Friction hinges join two polycarbonate panes, a door and the fixed pane above it, and behind each hinge leaf this part takes the leaf's two M4 countersunk screws. The leaf is 5 mm thick and 40 mm wide and lies on the pane from 5.8 to 20 mm from the hinge axis, with its screws 25 mm apart on a line 12.5 mm from the axis; the pane is 4 mm thick, has 6 mm holes and ends 1 mm from the axis. Each hinge resists with 1.6 N m whenever the door moves, a steel tab begins 21 mm to one side of the hinge's middle, hands and 70% ethanol reach the part, and it is needed 600 times a year.

Hinge friction tries to lever the leaf off the pane. Its screws sit 6.7 mm from the edge it tips on, so they pull with 1600 / 6.7 = 240 N together. Plain M4 nuts, 7 mm across, would hardly cover the 6 mm holes and would dig into the plastic.

One steel bar for both screws spreads that pull. At 40 x 14 mm it bears on about 500 mm², so the pane sees 0.5 MPa. It is as wide as the hinge leaf, which leaves 1 mm to the tab, and its edge stays 4.5 mm inside the pane's.

The bar is 5 mm thick. That gives the M4 threads seven turns, and a 14 mm screw through leaf, pane and bar ends flush, with no point for a hand to catch. The corners are rounded to 3 mm for the same reason.

I laser-cut it from DC01, tap it and zinc plate it against the wiping.

The model, in OpenSCAD:

```openscad
// Hinge backer, placed in the workstation: x and y from its middle, z up from the bench.
// The hinge axis runs along x at z = HINGE_Z.

$fn = 96;

FACE = 295;
SHEET = 2;
HINGE_X = 246;
HINGE_Z = 475;
HINGE = 40;
HINGE_HOLE = 12.5;
BACKER = 5;
DOOR_IN = SHEET - FACE;

eps = 0.01;

module drill(d, depth) {
    translate([0, 0, -eps])
        cylinder(d = d, h = depth + 2 * eps);
}

module hinge_backer() {
    difference() {
        linear_extrude(BACKER)
            offset(r = 3)
                square([HINGE - 2 * 3, 14 - 2 * 3], center = true);
        for (x = [-HINGE_HOLE, HINGE_HOLE])
            translate([x, 0, 0])
                drill(4, BACKER);
    }
}

// flat against the inside of the fixed pane, above the hinge axis; the door's bar lies as far below it
translate([-HINGE_X, DOOR_IN, HINGE_Z + HINGE_HOLE])
    rotate([-90, 0, 0])
        hinge_backer();
```
